- Job: couple a starter's reel to the engine's cup during a pull, and stay clear of it otherwise. Two work opposite each other; 400,000 a year.
- Datum: crank axis; the pivot lies at radius 16.5 mm, 0°.
- Pivot: plastic pin, 5.5 mm. Axial room: 3.6 mm.
- Cup: bore 56 mm, wall 2 mm, windows 18 mm wide. It is driven clockwise.
- Control pegs, 4 mm, on radius 17 mm: one moves from −70° to −33° and must push this part out; another, from 30° to 67°, must block it at rest.
- At rest it may lean on a ring of 23.5 mm inner radius.
- When driving, a plastic abutment backs it from about 7 to 12 mm from the pivot.
- Load at the tip: 257 N, or 514 N if one catches alone.
- The cup runs at 3,600 r/min; stay 1 mm clear when folded.

Edge contact with a steel cup calls for a hard part, and a flat outline suits stamping: 3 mm C45, hardened, tumbled and zinc plated.

The eye has a 5.7 mm hole for the 5.5 mm pin and a wall of about 3 mm. From it a straight face runs outwards, 3.5 mm off the pivot's centre, for the peg to slide along. The peg's 37° of travel turns the pawl by 32°.

The nose, rounded to 1.2 mm, then reaches radius 32 mm, right through the cup's wall. Folded, it lies at 25.2 mm, 2.8 mm inside the bore.

The broad back rests on the abutment, spreading the load on the plastic. Just beyond the abutment the arm is 6.2 mm deep. If one pawl takes everything, bending there is about 514 × 6 / 19 = 160 MPa.

Behind the pivot a 4.2 mm wide tail rests on the ring when folded, and gives the blocking peg something to hold.

The part in FreeCAD (millimetres):

```python
"""Pawl."""

import FreeCAD as App
import Part
from FreeCAD import Vector

PAWL_T = 3
PAWL_EYE_R = 5.9
PAWL_FACE = 3.5
PAWL_HOLE_D = 5.7
PAWL_CORNER_R = 1.2
PAWL_NOSE, PAWL_BACK = [(17, -PAWL_FACE), (24.5, 0)], [(5, 1), (12.2, 2.7)]
PAWL_TAIL, TAIL_W = [(-2.5, 2.8), (-10, 1)], 4.2
TAIL = Vector(*PAWL_TAIL[1])


def pawl_body():
    """The pivot is the origin. The peg bears on the straight face, the cup on the nose, the abutment on the back, the keeper on the tail."""
    root = Vector(*PAWL_TAIL[0])
    run = (root - TAIL).normalize() * (TAIL_W / 2)
    side = Vector(-run.y, run.x, 0)
    up = Vector(0, 0, PAWL_T)
    eye = Part.makeCylinder(PAWL_EYE_R, PAWL_T)
    points = [(0, -PAWL_FACE), *PAWL_NOSE, *PAWL_BACK[::-1], (0, 0), (0, -PAWL_FACE)]
    arm = Part.Face(Part.makePolygon([Vector(x, y, 0) for x, y in points])).extrude(up)
    # The square root end of the tail lies inside the eye
    tail_end = Part.Arc(TAIL + side, TAIL - run, TAIL - side).toShape()
    tail_sides = Part.makePolygon([TAIL - side, root - side, root + side, TAIL + side])
    tail = Part.Face(Part.Wire([tail_end, *tail_sides.Edges])).extrude(up)
    body = eye.multiFuse([arm, tail]).removeSplitter()
    corners = [
        e
        for e in body.Edges
        if abs(e.tangentAt(e.FirstParameter).z) > 0.99
        and e.CenterOfMass.x > TAIL.x + TAIL_W / 2
    ]
    return body.makeFillet(PAWL_CORNER_R, corners)


pawl = pawl_body().cut(Part.makeCylinder(PAWL_HOLE_D / 2, PAWL_T))

result = pawl
Part.show(result)
```
